This is the left lower leg of a 36 kg walking robot. Places are in mm from the knee axis at the leg's middle: x outward, y back, z up. The knee's output faces outward at x = 24, with a 20 mm pilot, a 4 mm dowel and six M5 on a 38 mm circle. It gives 139 N m, and the hip can load the leg as hard sideways. Two ankle drives, 60 mm across and 53 mm long, have output faces at (21.5, 1, −84) facing outward and (−21.5, −17, −145) facing inward; each is held by four M2.5 and two 2.5 mm dowels on 55 mm. Their 28 mm cranks point back, 7° up, and need stops 63° lower and 41° higher. At z = −300 an 8 mm axle runs in bushes of 10 mm outside diameter, 34 mm apart. Below z = −60, covers leave at most 72 mm of width. The shin cover, the calf cover and a plate above the ankle take two screws each, a 58 mm lid closes the recess over the knee's screws, and the ankle drives' 4.6 mm loom comes through from the knee's output. Indoor use; 1,500 a year.

Two drive seats, a knee flange and an ankle fork in one piece call for a casting, so I use investment-cast A356 in T6 and machine only the fits and holes.

- **Drives:** they face opposite ways and lie 63.6 mm apart between axes. Their barrels merge, and a spine 19 mm thick ties them together below the knee flange.
- **Knee:** the six screws share 139 N m at 1.2 kN each. The neck below the flange fills the room under the covers, with 4 mm blends, because it takes the sideways load.
- **Stops:** two lugs round each drive's nose meet the crank's flank flat.
- **Fork:** two struts, each 6 mm thick with a low rib, stand 34 mm apart.

I estimate 140 MPa sideways at the hip's peak, against a yield of at least 165. That margin is thin and has to be tested.

CAD program (FreeCAD, mm):

```python
"""Left shank."""

import math
import FreeCAD as App
import Part
from FreeCAD import Vector

X, Y, Z = Vector(1, 0, 0), Vector(0, 1, 0), Vector(0, 0, 1)
HERE = App.Placement()


def pos(x, y, z=0):
    return App.Placement(Vector(x, y, z), App.Rotation())


def rot(axis, angle):
    return App.Placement(Vector(), App.Rotation(axis, angle))


def facing(origin, z, y=None):
    """A place at origin whose z and y point the given ways."""
    z = Vector(z).normalize()
    if y is None:
        y = Y if abs(z.z) > 0.9 else Z
    x = y.cross(z).normalize()
    return App.Placement(Vector(origin), App.Rotation(x, z.cross(x), z, "ZXY"))


KNEE_TO_ANKLE = Vector(0, 0, -300)
KNEE_FACE = 24
SLIP = 0.05
LEAD_IN = 0.4
PITCH = {2: 0.4, 2.5: 0.45, 3: 0.5, 4: 0.7, 5: 0.8, 6: 1.0, 12: 1.0}  # 12 is the fine M12 x 1, which this part doesn't use
CLEAR = {2: 2.2, 2.5: 2.9, 3: 3.4, 4: 4.5, 5: 5.5, 6: 6.6}
BUTTON = {2.5: (4.7, 1.4), 3: (5.7, 1.65), 4: (7.6, 2.2), 5: (9.5, 2.75), 6: (10.5, 3.3)}  # ISO 7380 heads
SPOT = {2.5: 5.2, 3: 6.2, 4: 8, 5: 10}  # counterbores for them
LOOM_HOLE = 5.5  # for the ankles' loom in its grommet


class Drive:
    """Sizes of a hollow joint drive. Its output face is z = 0 and its body lies below."""

    def __init__(self, d, barrel, nose, wall, pilot, dowel, count, mount, circle, bolt):
        self.d = d  # housing
        self.barrel = barrel  # the link round it
        self.nose = nose
        self.wall = wall  # of the link in front of the housing
        self.pilot = pilot
        self.dowel = dowel
        self.count = count  # screws in each circle
        self.mount = mount  # their thread in the housing
        self.circle = circle  # of the housing's screws and dowels
        self.bolt = bolt  # output screws: thread, circle, length
        self.face = -self.wall - 1
        self.first = 0 if self.count == 6 else 45


LARGE = Drive(d=90, barrel=98, nose=72, wall=5, pilot=20, dowel=4, count=6, mount=4, circle=82.5, bolt=(5, 38, 20))
MEDIUM = Drive(d=60, barrel=67, nose=49, wall=4, pilot=12, dowel=3, count=4, mount=2.5, circle=55, bolt=(4, 22, 14))


def peg(place, d, z0, z1):
    """A cylinder on the place's z from z0 to z1."""
    return Part.makeCylinder(d / 2, abs(z1 - z0), Vector(0, 0, min(z0, z1))).transformed(place.toMatrix())


def block(x0, x1, y0, y1, z0, z1):
    return Part.makeBox(x1 - x0, y1 - y0, z1 - z0, Vector(x0, y0, z0))


def outline(points, plane=HERE):
    """A face through corners (u, v) or (u, v, radius)."""
    ring = [Vector(p[0], p[1], 0) for p in points]
    corners = []
    for k, p in enumerate(points):
        corner = [ring[k]]
        if len(p) > 2:
            a = (ring[k - 1] - ring[k]).normalize()
            b = (ring[(k + 1) % len(ring)] - ring[k]).normalize()
            half = a.getAngle(b) / 2
            reach = p[2] / math.tan(half)
            middle = (a + b).normalize() * (p[2] / math.sin(half) - p[2])
            corner = [ring[k] + a * reach, ring[k] + middle, ring[k] + b * reach]
        corners.append([plane.multVec(c) for c in corner])
    edges = []
    for k, corner in enumerate(corners):
        if len(corner) > 1:
            edges.append(Part.Arc(*corner).toShape())
        edges.append(Part.LineSegment(corner[-1], corners[(k + 1) % len(corners)][0]).toShape())
    return Part.Face(Part.Wire(edges))


def across_x(x):
    """Sketch plane with u = y and v = z."""
    return App.Placement(X * x, App.Rotation(Y, Z, X, "ZXY"))


def across_y(y):
    """Sketch plane with u = x and v = z."""
    return App.Placement(Y * y, App.Rotation(X, Z, Y * -1, "ZXY"))


def lathe(points, place):
    """A turned solid on the place's z, from a half section through corners (diameter, z)."""
    section = outline([(d / 2, z) for d, z in points], across_y(0))
    return section.revolve(Vector(), Z, 360).transformed(place.toMatrix())


def circle_of(place, count, d, first=0):
    return [place * rot(Z, first + 360 * k / count) * pos(d / 2, 0) for k in range(count)]


def flipped(place):
    return place * rot(Y, 180)


def cutter(kind, place, d, top, bottom):
    if kind == "seat":
        side = [(d + 2 * LEAD_IN, top), (d, top - LEAD_IN), (d, bottom)]
    elif kind == "ream":
        side = [(d + 2 * LEAD_IN, top), (d, top - LEAD_IN), (d, bottom), (d - 0.2, bottom), (d - 0.2, bottom - 0.6), (0.2, bottom - 0.48 - 0.3 * d)]
    elif kind == "tap":
        side = [(d, top), (d, bottom), (d - PITCH[d], bottom), (d - PITCH[d], bottom - 2 * PITCH[d])]
    else:
        return peg(place, d, top, bottom)
    return lathe([(0, side[0][1]), *side, (0, side[-1][1])], place)


def machine(piece, cuts):
    piece = piece.cut([cutter(*c) for c in cuts if c[0] == "seat"])
    return piece.cut([cutter(*c) for c in cuts if c[0] != "seat"])


def bolt_places(s, out):
    return circle_of(out, s.count, s.bolt[1], s.first)


def mount_places(s, seat):
    return circle_of(seat, s.count, s.circle, s.first)


def key_places(s, seat):
    return circle_of(seat, 2, s.circle, 90)


def easy(place, d, depth):
    """A reamed hole that slips over a dowel."""
    return ("ream", place, d + SLIP, 0, -depth - 0.5)


def on_output(s, out):
    """Where a link sits on a drive's flange: pilot bore, dowel hole and screw holes."""
    down = flipped(out)
    return [
        ("seat", down, s.pilot, 0, -s.wall - 0.5),
        easy(down * pos(0, s.bolt[1] / 2), s.dowel, s.wall),
        *(("drill", p, CLEAR[s.bolt[0]], 0, -s.wall - 0.5) for p in bolt_places(s, down)),
    ]


def front_seat(s, seat, depth, above):
    """A drive that goes in nose first and is dowelled and screwed to the wall in front of it."""
    sunk = BUTTON[s.mount][1] + 0.2
    return [
        ("seat", flipped(seat), s.d, depth, -s.face),
        *(("spot", p, SPOT[s.mount], above, -1 - sunk) for p in mount_places(s, seat)),
        *(("drill", p, CLEAR[s.mount], -1 - sunk, s.face - 0.5) for p in mount_places(s, seat)),
        *(("ream", p, s.mount + SLIP, above - 0.5, s.face - 0.1) for p in key_places(s, seat)),
    ]


def barrel(place, d, z0, z1, edge=1.0):
    """A drum with rounded edges on the place's z."""
    section = outline([(0, z0), (d / 2, z0, edge), (d / 2, z1, edge), (0, z1)], across_y(0))
    return section.revolve(Vector(), Z, 360).transformed(place.toMatrix())


LID = 58  # the round recess over the output screws
LID_DEPTH = 4


def lid_recess(s, out, top):
    """Room for the output screws and the cable, with a ledge for the lid."""
    ledge = top - LID_DEPTH
    return lathe([(0, s.wall), (LID - 3, s.wall), (LID - 3, ledge), (LID, ledge), (LID, top + 15), (0, top + 15)], out)


POST_GRIP = 3
KNEE_OUT = facing(X * KNEE_FACE, X)
KNEE_DISC = 13
ANKLE_FACE = 21.5
ANKLE_SEATS = {"upper": facing((ANKLE_FACE, 1, -84), X, Y), "lower": facing((-ANKLE_FACE, -17, -145), X * -1, Y)}
SHANK_WEB = [(-39, -25), (-39, -100, 3), (-22, -100, 3), (-22, -59, 5), (4, -59, 10), (18, -52, 10), (33, -56, 2), (33, -25)]  # from the knee disc, round the upper crank
WEB_FACE = 35
WEB_PLAN = [(0, -39), (31.5, -39), (WEB_FACE - 0.5, -22), (WEB_FACE, -10), (WEB_FACE - 0.8, 18), (33, 33), (0, 33)]  # it fills the room under the covers
NECK_BLEND = 4  # from the knee disc to the haunches
SHANK_SPINE = [(-44, -59, 3), (-50.3, -142), (-36, -184), (9, -198), (31, -126, 20), (34.3, -84), (33, -54, 2), (14, -52), (0, -59)]  # it ties both barrels to web and column
SHANK_SPINE_X = (-9, 10)
SHANK_HAUNCH = [(-39, -25), (-39, -59), (-44, -125), (-10, -125), (34.3, -84), (33, -54), (33, -47), (0, -43)]  # from the web to the spine
HAUNCH_TOP = [(-9, -59), (ANKLE_FACE - 1, -43), (ANKLE_FACE - 1, -125), (-9, -125)]  # seen from the front
STRUT = [(-31, -206, 3), (-29, -240, 30), (-12, KNEE_TO_ANKLE.z - 10, 10), (14, KNEE_TO_ANKLE.z - 10, 10), (-9, -254, 8), (-9, -206, 3)]
STRUT_RIB, STRUT_RIB_HIGH = [(-24, -209, 2), (-22.5, -243, 30), (-9.5, -289, 2), (-2.5, -287, 2), (-15.5, -242, 23), (-17, -209, 2)], 0.8
FORK_INSIDE = 17
FORK_OUTSIDE = 23
BUSH_D = 10
ANKLE_PLATE_PLACE = facing((0, -32.5, -233), (0, -1, -0.2))
ANKLE_PLATE_HOLES = (15, -13)
SHIN_SCREWS = [facing((0, -36, -188), Y), facing((25, -39, -64), Y)]  # tips of the shin cover's bosses
CALF_SCREWS = [facing((0, 37, -128), Y), facing((0, 31, -212), Y)]
KNEE_LOOM_WAY, KNEE_LOOM_LENGTH = rot(X, 144) * pos(31, 0, 29.2) * rot(Y, -7.5), 38  # from the lid's recess through the middle of the neck
SHANK_CUTS = [
    *on_output(LARGE, KNEE_OUT),
    *(c for seat in ANKLE_SEATS.values() for c in front_seat(MEDIUM, seat, ANKLE_FACE + 14, WEB_FACE - ANKLE_FACE + 0.5)),
    ("ream", facing(KNEE_TO_ANKLE, X), BUSH_D, FORK_OUTSIDE, -FORK_OUTSIDE - 0.5),
    *(("tap", ANKLE_PLATE_PLACE * pos(0, v), 3, 0, -8) for v in ANKLE_PLATE_HOLES),
    *(("tap", p, 3, 0, -7.5) for p in CALF_SCREWS),
    *(c for p, top in zip(SHIN_SCREWS, (50, 70)) for c in (("spot", p, 6.2, top, POST_GRIP), ("drill", flipped(p), CLEAR[3], 0, -POST_GRIP - 0.5))),
    ("drill", KNEE_LOOM_WAY, LOOM_HOLE, KNEE_LOOM_LENGTH + 6, -4),
]


def thigh_room():
    return barrel(KNEE_OUT, LARGE.barrel + 3, -40, 0, NECK_BLEND)


def shank_casting():
    upper, lower = ANKLE_SEATS.values()
    shank = barrel(KNEE_OUT * rot(Z, -90), LARGE.barrel - 1, 0, KNEE_DISC, 3)  # its seam lies in the web
    web = outline(SHANK_WEB, across_x(ANKLE_FACE - 1)).extrude(X * 20)
    shank = shank.fuse(web.common(outline(WEB_PLAN).extrude(Z * -120)))
    haunch = outline(SHANK_HAUNCH, across_x(-20)).extrude(X * 50)
    shank = shank.fuse(haunch.common(outline(HAUNCH_TOP, across_y(50)).extrude(Y * -100)))
    shank = shank.fuse(outline(SHANK_SPINE, across_x(SHANK_SPINE_X[0])).extrude(X * (SHANK_SPINE_X[1] - SHANK_SPINE_X[0])))
    shank = shank.cut(thigh_room())
    column = outline([(-36, -165), (-36, -215.5), (-27, -260.5), (-10, -266, 3), (9, -215, 20), (9, -160)], across_x(-FORK_INSIDE))
    shank = shank.fuse(column.extrude(X * (2 * FORK_INSIDE)))
    shank = shank.fuse([peg(seat, MEDIUM.barrel, -ANKLE_FACE - 14, -1) for seat in (upper, lower)])
    shank = shank.fuse([*stop_lugs(upper), *stop_lugs(lower)])
    shank = shank.fuse([peg(facing((0, y, z), X), 5, -14, 14) for y, z in ((-18.5, -111.5), (2.5, -117.5))])  # they fill the clefts between the two barrels
    shank = shank.fuse([outline(STRUT, across_x(x)).extrude(X * (FORK_OUTSIDE - FORK_INSIDE)) for x in (FORK_INSIDE, -FORK_OUTSIDE)])
    shank = shank.fuse([outline(STRUT_RIB, across_x(x)).extrude(X * STRUT_RIB_HIGH) for x in (FORK_OUTSIDE, -FORK_OUTSIDE - STRUT_RIB_HIGH)])
    for x in (3, -FORK_INSIDE):
        shank = shank.cut(outline([(-8, -196, 3), (4, -196, 3), (4, -216, 10), (-8, -248, 2)], across_x(x)).extrude(X * (FORK_INSIDE - 3)))
    for p, length in zip(CALF_SCREWS, (26, 25)):
        shank = shank.fuse(peg(p, 9, 0, -length))
    shank = shank.cut(lid_recess(LARGE, KNEE_OUT, KNEE_DISC))
    shank = shank.cut([peg(seat, MEDIUM.nose + 1, 0, -8) for seat in (upper, lower)])
    return shank.cut([peg(seat, MEDIUM.d + 2, -ANKLE_FACE - 14, -56) for seat in (upper, lower)])


def make_shank():
    return machine(shank_casting(), SHANK_CUTS).removeSplitter()


CRANK, CRANK_RISE = 28, 7  # throw, and degrees over the level when upright
CRANK_STOPS, STOP_LUG = (-63, 41), (9, 12, 3)  # degrees from upright at which a crank meets a lug of the shank; the lug's depth, length and reach up the crank's flank
CRANK_HUB = 15.5
CRANK_EYE = 6
CRANK_LEAN = math.asin((CRANK_HUB - CRANK_EYE) / CRANK)  # of its flanks


def stop_lugs(seat):
    """Two lugs on the wall round an ankle drive's nose. At each end of its swing the crank's flank lies flat on one."""
    (deep, long, high), hand = STOP_LUG, math.copysign(1, seat.Base.x)
    wall, lugs = peg(HERE, MEDIUM.barrel, -1, high).cut(peg(HERE, MEDIUM.nose + 1, -1, high)), []
    for angle in CRANK_STOPS:
        side = -hand * math.copysign(1, angle)
        flank = rot(Z, hand * (CRANK_RISE + angle)) * pos(0, CRANK) * rot(Z, side * math.degrees(CRANK_LEAN)) * pos(side * (CRANK_EYE + deep / 2), 0)
        lug = block(-deep / 2, deep / 2, -long, 0, -1, high).transformed(flank.toMatrix())
        lugs.append(lug.common(wall).transformed(seat.toMatrix()))
    return lugs


result = make_shank()
Part.show(result)
```
